A floor-running cart has a recessed slot across each end for its obstacle sensors. This part closes the slot's top and keeps dust and fingers away from the wiring above.

What it meets, measured from the outer face of the slot's back wall and the cart's centreline:
- Back wall: 1.5 mm mild steel, upright. It may be pierced, but not within 80 mm or beyond 190 mm of the centreline.
- End wall of the body: inner face 58.5 mm out.
- Side walls: inner faces 223.5 mm each way, joined to the end wall by inside corners of 48.5 mm radius. These walls are springy 1.5 mm sheet, fitted after this part.
- The part's underside is level with the slot's top edge.

It carries no payload, but should steady the walls' lower edge. Dry indoor use, painted with the body. 400 a year.

A flat plate does this job. I cut it by laser from 1.5 mm DC01, which welds readily to walls of the same thickness, and it is powder coated with the body.

Its outline follows the inside of the walls. At the end wall it stops 0.1 mm short, so the wall can be clamped against it and welded. At the sides it leaves 0.7 mm each, because those panels slide on afterwards. Its corner radius is 49.5 mm against the wall's 48.5, so a rolled corner that comes out a little large still seats.

Two tabs, 20 mm wide and 100 mm each side of the centreline, pass through the back wall. They are 3 mm long, so 1.5 mm stands out behind it. They set height and sideways position, but not the angle: with 0.2 mm of play in slots through a 1.5 mm wall, the plate's far edge can tip up or down by about 7 mm. So it is held level with a square against the back wall while it is tacked, and needs no other fixture.

The model, in FreeCAD:

```python
"""Slot roof."""

import math

import FreeCAD as App
import Part
from FreeCAD import Vector

WIDTH = 450
LENGTH = 680
CORNER_R = 50
THIN = 1.5
WELD_GAP = 0.1  # between faces that are clamped together for welding
SHELL_PLAY, CORNER_RELIEF = 0.7, 1  # the open panels stop on the plates' ends, with play a side and relief at the rolled corners
TAB = 20
TAB_X = (-100, 100)
INSIDE_W, INSIDE_L, INSIDE_R = WIDTH - 2 * (THIN + SHELL_PLAY), LENGTH - 2 * (THIN + WELD_GAP), CORNER_R - THIN + CORNER_RELIEF
SLOT_Y = 280


def end_outline(y):
    """What lies inside the shell beyond y, which is the sketch's origin."""
    side = INSIDE_W / 2
    end = INSIDE_L / 2 - y
    cx, cy = side - INSIDE_R, end - INSIDE_R
    d = INSIDE_R * math.sqrt(0.5)
    a, b = Vector(-side, 0, 0), Vector(side, 0, 0)
    c, e = Vector(side, cy, 0), Vector(cx, end, 0)
    f, g = Vector(-cx, end, 0), Vector(-side, cy, 0)
    edges = [
        Part.LineSegment(a, b).toShape(),
        Part.LineSegment(b, c).toShape(),
        Part.Arc(c, Vector(cx + d, cy + d, 0), e).toShape(),
        Part.LineSegment(e, f).toShape(),
        Part.Arc(f, Vector(-cx - d, cy + d, 0), g).toShape(),
        Part.LineSegment(g, a).toShape(),
    ]
    return Part.Face(Part.Wire(edges))


roof = end_outline(SLOT_Y).extrude(Vector(0, 0, THIN))
tabs = [Part.makeBox(TAB, 2 * THIN, THIN, Vector(x - TAB / 2, -2 * THIN, 0)) for x in TAB_X]

result = roof.multiFuse(tabs).removeSplitter()
Part.show(result)
```
